This is one of two side plates, 76 mm apart, that form the base of a wheelchair arm support. Datum: shoulder axle, x forward, y up.

| Neighbour | Positions |
|---|---|
| Axle, 12 mm, fixed here, up to 1 kN | 0, 0 |
| Swivel housing, M4 | x 29, 51; y −124, −106 |
| Motor plate, M4 | −6, −121; 13, −121 |
| Spring seat, M4 | −80, −12.5; −58, −12.5 |
| Tie bar, M4 | 54.5, −65 |
| Dowels, 3 mm | 40, −106; 29, −135; −40, −124; 3.5, −121; −88, −12.5; −69, −12.5 |
| Rail, 12 mm wide, M3 | x 0; y −101, −76, −51 |
| Outer cover, M3 | −87, −135; 51, −135 |

The rail is vertical and needs a locating edge. A key must reach a screw at (−3, 26). The cover lies flat outside and hides x −97 to 62, from y −145 to 69 at x −40, falling to −18 at the front. Keep it light. 200 a year.

Everything in the base takes its position from this plate, so hole accuracy matters more than strength. At 1 kN the axle bears only 1000/(12 × 4) = 21 MPa on a 4 mm plate. I laser-cut it from 6061, then drill, ream and tap the holes that locate or hold, plug the reamed ones, and anodise it. Left open, they would close by about 0.01 mm under a 10 µm film, a third of the axle's 0.03 mm press.

The axle hole is 11.97 mm, a press fit. Dowel holes are 2.98 mm. Two more of them, at x 7.5 and y −51 and −101, take pins that the rail's edge is laid against, so the fitter aligns it without measuring.

The nine M4 holes are countersunk, because the cover lies flat on the outside. Cover and rail screws thread straight into the plate. A 12 mm hole lets the key through.

Two windows take out weight: one in the crown behind the axle, one of 69 × 88 mm at the rear between spring seat and floor. Both lie under the cover.

CAD program (CadQuery, mm):

```python
"""Near chassis."""

import math
import cadquery as cq

LEAN = 13
LEAD = 0.4  # lead-in chamfer of seats and shaft ends
PRESS = 0.02
TIGHT = 0.03
CLEAR = {3: 3.4, 4: 4.5, 5: 5.5, 6: 6.6}
SUNK_HEAD = {3: (6.72, 1.86, 2), 4: (8.96, 2.48, 2.5), 5: (11.2, 3.1, 3)}  # ISO 10642
CHASSIS_T = 4
CHASSIS = [(-96, -143.5, 4), (61, -143.5, 4), (61, 19, 60), (-34, 65, 40), (-77, 27, 30), (-96, 5, 20)]
CROWN_WINDOW = [(-68, 2, 5), (-17, 2, 5), (-17, 45, 5), (-38, 45, 5)]  # lightens both chassis plates, under the covers
REAR_WINDOW = (-85, -16, -114, -26, 8)
COVER_SCREWS = [(-87, -135), (51, -135)]  # the third goes into the axle
RIM_FRONT = 59.5
TIE_BAR, TIE_BAR_Y = 10, -65  # backs the rim's front and carries the harness
HOUSING_SCREWS = [(x, y) for x in (29, 51) for y in (-124, -106)]
AXLE_D = 12
SHELL_KEY_HOLE = 12  # in both chassis plates, over the shells' lowest screws while the link is near upright
DOWEL_D = 3
HOUSING_DOWELS, PLATE_DOWELS, SEAT_DOWELS = [(40, -106), (29, -135)], [(-40, -124), (3.5, -121)], (-88, -69)
ANCHOR = 24
PLATE_TOP = -115
PLATE_T = 12
PLATE_SCREWS = (-6, 13)
FOOT_Y = -100
RAIL = (12, 70, 8)
RAIL_PITCH = 25
SEAT_TOP = -8.5
SEAT_T = 8
SEAT_SCREWS = (-80, -58)
SHELL_SCREWS = [(-22, 358), (13, 287), (0, 26)]


def polar(r, angle, at=(0, 0)):
    return at[0] + r * math.cos(math.radians(angle)), at[1] + r * math.sin(math.radians(angle))


RAIL_Y = ANCHOR + FOOT_Y
RAIL_SCREWS = [(0, RAIL_Y + k * RAIL_PITCH) for k in (-1, 0, 1)]
TIE_BAR_AT = (RIM_FRONT - TIE_BAR / 2, TIE_BAR_Y)
CHASSIS_SCREWS = HOUSING_SCREWS + [(x, PLATE_TOP - PLATE_T / 2) for x in PLATE_SCREWS] + [(x, SEAT_TOP - SEAT_T / 2) for x in SEAT_SCREWS] + [TIE_BAR_AT]
NEAR_DOWELS = HOUSING_DOWELS + PLATE_DOWELS + [(x, SEAT_TOP - SEAT_T / 2) for x in SEAT_DOWELS]
RAIL_PINS = [((RAIL[0] + DOWEL_D) / 2, RAIL_Y + side * RAIL_PITCH) for side in (1, -1)]  # the rail is laid against them


def outline(corners):
    """A plate whose corners (x, y, radius) are rounded."""
    body = cq.Workplane("XY").polyline([c[:2] for c in corners]).close().extrude(CHASSIS_T)
    for x, y, radius in corners:
        body = body.edges(cq.selectors.NearestToPointSelector((x, y, CHASSIS_T / 2))).fillet(radius)
    return body


def window(x0, x1, y0, y1, radius):
    return outline([(x0, y0, radius), (x1, y0, radius), (x1, y1, radius), (x0, y1, radius)])


def seat(body, points, d):
    """Reamed or bored holes with their lead-in, from the inner face."""
    return (
        body.faces("<Z").workplane(origin=(0, 0, 0))
        .pushPoints([(x, -y) for x, y in points])  # seen from below, y is reversed
        .cskHole(d, d + 2 * LEAD, 90)
    )


plate = outline(CHASSIS).cut(outline(CROWN_WINDOW)).cut(window(*REAR_WINDOW))
plate = (
    plate.faces(">Z").workplane(origin=(0, 0, 0))
    .pushPoints(CHASSIS_SCREWS)
    .cskHole(CLEAR[4], SUNK_HEAD[4][0], 90)
)
plate = (
    plate.faces(">Z").workplane(origin=(0, 0, 0))
    .pushPoints(COVER_SCREWS + RAIL_SCREWS)
    .hole(3)
)
plate = seat(plate, [(0, 0)], AXLE_D - TIGHT)  # pressed flush into the near plate
plate = seat(plate, NEAR_DOWELS + RAIL_PINS, DOWEL_D - PRESS)
plate = (
    plate.faces(">Z").workplane(origin=(0, 0, 0))
    .pushPoints([polar(SHELL_SCREWS[2][1], 90 + LEAN / 2)])
    .hole(SHELL_KEY_HOLE)
)

result = plate
```
